- In a pneumatic tong, a wedge pushes this roller aside, and the lever that carries it closes on a blade.
- Wedge: hardened steel, 20 mm wide, 14° slope, pressing with about 2.5 kN square to the slope. Its slope will be placed to suit the roller.
- Bearing: dry plain bush, 6 mm bore, 8 mm outside, 10 mm long, pressed into the roller. It runs on a 6 mm pin.
- Lever: a window 12 mm wide and 24 mm high, centred on the pin.
- Motion: the wedge travels 12 mm, once each way per blade.
- Grinding dust and spray all round.
- 600 a year.

Line contact with the wedge sets the material. A roller of 18 mm diameter with 10.8 mm of bearing length sees 0.418 × √(2,500 × 210,000 / (10.8 × 9)), about 970 MPa. Soft steel would flatten under that, so it is 42CrMo4, hardened to 50 HRC.

The 18 mm diameter leaves a 5 mm wall round the bush and 3 mm to each end of the window. The width is 11.8 mm, which gives 0.1 mm on either side in the lever: free to turn, but guided.

It is turned and drilled in two chuckings, hardened in oil and tumbled. Then the bore is ground to 8 mm, because hardening moves it and the thin bush takes its shape from the bore. Both outer edges have 0.5 mm chamfers, so a slight tilt doesn't dig a corner into the wedge. Both ends of the bore have 0.5 mm chamfers too, turned to 9 mm across before hardening: sharp edges, hard and fresh from the grinding, would shave the bush as it is pressed in. That leaves 10.8 mm of bore for the 10 mm bush. The bush sees 2,500 / (6 × 10) = 42 MPa.

CAD program (build123d, mm):

```python
"""Roller."""

import math
from build123d import *

LEAD_IN = 0.5  # chamfer on the roller's outer edges, and on the bore's for the bush
ROLLER = (18, 12)
ROLLER_PIN = (6, 30, 5, 9.5, 10, 4.5)
ROLLER_BUSH = (ROLLER_PIN[0], 8, 10)
AXES = {"X": Vector(1, 0, 0), "Y": Vector(0, 1, 0), "Z": Vector(0, 0, 1)}


def across(axis, at):
    """The sketch plane across an axis. Its coordinates are y, z across X; x, z across Y; x, y across Z."""
    return {"X": Plane.YZ.offset(at), "Y": Plane.XZ.offset(-at), "Z": Plane.XY.offset(at)}[axis]


def spot(way, at, point=(0, 0), turn=0):
    """A place on such a plane, with its z along a way such as "-X"."""
    plane = across(way[1], at)
    return Plane(plane.from_local_coords(point), plane.x_dir, AXES[way[1]] * int(way[0] + "1")).location * Rot(0, 0, turn)


def closed(bends):
    """The face inside a run of arcs (start, middle, end) that straight lines join."""
    edges = []
    for (start, middle, end), (onward, _, _) in zip(bends, bends[1:] + bends[:1]):
        if (end - start).length > 1e-6:
            edges.append(Edge.make_three_point_arc(start, middle, end))
        if (onward - end).length > 1e-6:
            edges.append(Edge.make_line(end, onward))
    face = Face(Wire(edges))
    return face if face.normal_at().Z > 0 else -face


def outline(points):
    """A polygon; a third number rounds that corner."""
    bends = []
    for before, (u, v, *radius), after in zip(points[-1:] + points[:-1], points, points[1:] + points[:1]):
        here, r = Vector(u, v), sum(radius)
        a, b = (Vector(before[:2]) - here).normalized(), (Vector(after[:2]) - here).normalized()
        half = math.radians(a.get_angle(b)) / 2
        bends.append((here + a * r / math.tan(half), here + (a + b).normalized() * (r / math.sin(half) - r), here + b * r / math.tan(half)) if r else (here,) * 3)
    return closed(bends)


def turned(section, axis="Z", about=(0, 0)):
    """A half section (radius, place along the axis) revolved about an axis."""
    return spot("+" + axis, 0, about, -90) * Solid.revolve(Plane.XZ * outline(section), 360, Axis.Z)


def eased(section, *which):
    """A half section with a lead-in chamfer on the corners of these numbers."""
    out = []
    for k, p in enumerate(section):
        near = (section[k - 1], section[(k + 1) % len(section)])
        out += [tuple(a + (b - a) * LEAD_IN / math.dist(p, q) for a, b in zip(p, q)) for q in near] if k in which else [p]
    return out


ROLLER_SECTION = eased([(ROLLER_BUSH[1] / 2, 0.1), (ROLLER[0] / 2, 0.1), (ROLLER[0] / 2, ROLLER[1] - 0.1), (ROLLER_BUSH[1] / 2, ROLLER[1] - 0.1)], 0, 1, 2, 3)
with BuildPart() as piece:
    add(turned(ROLLER_SECTION))

result = piece.part
```
